A control box hangs under the handle of a pneumatic arm. This is its +y side wall.

Heights are from the box's top face, and x runs from the handle pipe's axis toward the box's back. A folded shell, 2 mm thick, forms top, back and bottom: the back is at x = 24, the bottom 212 mm down, with an outer radius of 4 mm at the top corner and 25 mm at the bottom one. The open front is at x = -138. A removable cover laps over the wall to x = -114 and is held by M4 screws at x = -129, 20, 106 and 192 mm down.

The wall carries a selector and a release button, both for 22 mm panel holes; the button's collar is Ø36. A second release button is on the top at x = -108, y = -65, and the wall is at y = 100. One hand must not span both: keep them 300 mm apart round the edge. Forty a year.

Placing the release button decides this wall. It sits 170 mm down, so the way round the edge to its partner is 165 mm across the top and 170 mm down, about 335 mm. The worker needs both hands.

The selector goes 75 mm above it, on the same line at x = -88. There the button's Ø36 collar stays 8 mm clear of the cover's lip. Both holes are Ø22.5, a quarter millimetre of play all round.

The outline follows the shell exactly, with its 4 and 25 mm corners, so the edges meet for a TIG weld. Three Ø5.4 holes along the front take M4 clinch nuts, because 2 mm of sheet is too thin to hold a thread that is undone for every service.

It is a flat laser-cut blank of DC01 sheet, with no bends, welded to the shell and painted with it.

The part in FreeCAD (millimetres):

```python
"""Button side."""

import math

import FreeCAD as App
import Part
from FreeCAD import Vector

SHEET_T, SHEET_R = 2, 2
BOX_FRONT = -138
BOX_BACK = 24
BOX_H = 212
BOX_ROUND = 25
COVER_SCREW_X = -129
COVER_SCREW_Z = (-20, -106, -192)
BUTTON_D = 22
KNOB_AT = (-88, -95)
SIDE_RELEASE_AT = (-88, -170)


def box_outline(inset):
    """The control box from the side, open to the front."""
    back, top, bottom = BOX_BACK - inset, -inset, inset - BOX_H
    r_top = SHEET_R + SHEET_T - inset
    r_bottom = BOX_ROUND - inset
    k = 1 - math.sqrt(0.5)

    p1 = Vector(BOX_FRONT, bottom, 0)
    p2 = Vector(back - r_bottom, bottom, 0)
    p3 = Vector(back, bottom + r_bottom, 0)
    p4 = Vector(back, top - r_top, 0)
    p5 = Vector(back - r_top, top, 0)
    p6 = Vector(BOX_FRONT, top, 0)
    edges = [
        Part.LineSegment(p1, p2).toShape(),
        Part.Arc(p2, Vector(back - k * r_bottom, bottom + k * r_bottom, 0), p3).toShape(),
        Part.LineSegment(p3, p4).toShape(),
        Part.Arc(p4, Vector(back - k * r_top, top - k * r_top, 0), p5).toShape(),
        Part.LineSegment(p5, p6).toShape(),
        Part.LineSegment(p6, p1).toShape(),
    ]
    return Part.Face(Part.Wire(edges))


def hole(x, y, radius):
    return Part.makeCylinder(radius, SHEET_T + 2, Vector(x, y, -1))


at = SIDE_RELEASE_AT
d = BUTTON_D + 0.5

part = box_outline(0).extrude(Vector(0, 0, SHEET_T))
holes = [hole(*KNOB_AT, BUTTON_D / 2 + 0.25), hole(*at, d / 2)]
holes += [hole(COVER_SCREW_X, z, 5.4 / 2) for z in COVER_SCREW_Z]  # for M4 clinch nuts

result = part.cut(holes)
Part.show(result)
```
